A router's table is made of aluminium planks that must lie flat and parallel to the gantry's rails. The welded steel bed under them is not flat enough. Design the piece that goes between, one on each of seven cross tubes, 1050 a year.

The cross tubes are 40 mm wide or more, with tops level with two long beams whose outer faces are 1260 mm apart. The planks are screwed down by 13 M5 screws per cross tube, at 103 mm pitch about the middle, threaded into the steel below. The outermost screws land over the long beams. Lips on the table's edges hang down 5 mm below the planks, with 1320 mm between them. Stock on the table adds up to 2500 N over all seven. The bed can go on a large mill after welding.

The pad's job is to give the mill something to cut. S235 flat bar is welded to the bed thicker than needed, then faced to 5 mm from the same datum as the rail seats. That removes the weld distortion without thinning the tubes' walls.

At 1300 mm long it covers both long beams, with the outermost screws at 618 mm, and reaches 20 mm past each to support the table's edges further out. It stops 10 mm short of the table's edge lips. The 40 mm width matches the narrower cross tubes.

Strength is no issue: each pad takes about 360 N of stock, straight down into steel. The 13 holes are 5.5 mm clearance holes, drilled in line with the tube below, which holds the threads. The screws therefore clamp plank and pad together against the tube.

The part in CadQuery (millimetres):

```python
"""Table pad. Lies on a cross tube and over both long beams; the planks rest on its milled top."""

import cadquery as cq

CLEARANCE = {3: 3.4, 4: 4.5, 5: 5.5, 6: 6.6, 8: 9, 10: 11}
TABLE_PAD_L, TABLE_PAD_W, TABLE_PAD_T = 1300, 40, 5
SLOT_PITCH = 103
SLOTS = 13

pad = (
    cq.Workplane("XY")
    .box(TABLE_PAD_L, TABLE_PAD_W, TABLE_PAD_T, centered=(True, True, False))
    .faces(">Z")
    .workplane(origin=(0, 0, TABLE_PAD_T))
    .rarray(SLOT_PITCH, 1, SLOTS, 1)
    .hole(CLEARANCE[5])
)

result = pad
```
